In an air-driven pump, air presses a bellows shut through this plate, and four rods carry the motion to a second bellows. Datum: the plate's face towards the bellows, on the axis, z away from it.

Requirements:
- Hold the bellows' head, Ø151.7 and 6 mm thick, with an O-ring 144 × 3 at its rim; squeeze it by 0.15 mm.
- Clamp it against a split steel ring, Ø202, with eight M6 threads on a 172 mm circle, the first at 22.5°.
- Join four rods Ø12, tapped M6, on a 184 mm circle at 45°; their ends lie at z 0.
- Stop flat on a wall that is 21 mm from the datum at mid-stroke, after 11 mm of travel. The wall's corner, at Ø209, has a 3 mm radius.
- At the stop, 0.5 MPa of air may find no liquid pressure behind it: 7.5 kN.
- Dry air, up to 60 °C.
- 1,200 a year.

The wall and the travel set the thickness: 21 − 11 = 10 mm. In dry air stainless steel 304 serves well. The plate is turned from a disc, then drilled and counterbored.

At 202 mm across it lands inside the wall's corner radius. The seat for the head is 5.85 mm deep, which gives the 0.15 mm of squeeze, and 152.5 mm wide, so the plastic can grow. Screw heads sink 6.5 mm, which puts a 6 mm head half a millimetre below the stop face.

The seat leaves 4.15 mm of steel. With 0.5 MPa on a radius of 76.25 mm, the stress is 0.75 to 1.24 × p × r² / t², or about 127 to 209 MPa, depending on how firmly the rim and ring hold the edge. Soft 304 yields at about 210 MPa. That load comes only at a stop without liquid pressure, and it has to be tested.

The part in OpenSCAD (millimetres):

```openscad
// Actuation plate.

$fn = 96;

EDGE = 0.5;
RIM_D = 152;
HEAD_RIM_T = 6;
NIP = 0.15;  // the bellows' head stands this proud of its seat; the screws squeeze it until the split ring lands on the plate
PLATE_D = 202;
PLATE_T = 10;
HEAD_SEAT_D = RIM_D + 0.5;  // room for the PTFE head to grow at 60 C
HEAD_SEAT_L = HEAD_RIM_T - NIP;
ROD_CIRCLE = 184;
RODS = 4;
ROD_ANGLE = 45;
SCREW_HOLE = 6.6;
SCREW_SINK = [11, 6.5];
RING_SCREWS = 8;
RING_SCREW_ANGLE = 22.5;
RING_SCREW_CIRCLE = 172;
eps = 0.01;

module polar_places(d, count, start) {
    for (i = [0 : count - 1])
        rotate([0, 0, start + i * 360 / count])
            translate([d / 2, 0, 0])
                children();
}

module rod_places() {
    polar_places(ROD_CIRCLE, RODS, ROD_ANGLE) children();
}

module screw_places() {
    polar_places(RING_SCREW_CIRCLE, RING_SCREWS, RING_SCREW_ANGLE) children();
}

// Counterbored through hole, sunk from the top of the plate.
module screw_hole() {
    translate([0, 0, -eps])
        cylinder(d = SCREW_HOLE, h = PLATE_T + 2 * eps);
    translate([0, 0, PLATE_T - SCREW_SINK[1]])
        cylinder(d = SCREW_SINK[0], h = SCREW_SINK[1] + eps);
}

// Plate with the head seat in its underside and chamfered rims.
module plate_body() {
    rotate_extrude($fn = 360)
        polygon([
            [0, HEAD_SEAT_L],
            [HEAD_SEAT_D / 2, HEAD_SEAT_L],
            [HEAD_SEAT_D / 2, EDGE],
            [HEAD_SEAT_D / 2 + EDGE, 0],
            [PLATE_D / 2 - EDGE, 0],
            [PLATE_D / 2, EDGE],
            [PLATE_D / 2, PLATE_T - EDGE],
            [PLATE_D / 2 - EDGE, PLATE_T],
            [0, PLATE_T]
        ]);
}

difference() {
    plate_body();
    rod_places() screw_hole();
    screw_places() screw_hole();
}
```
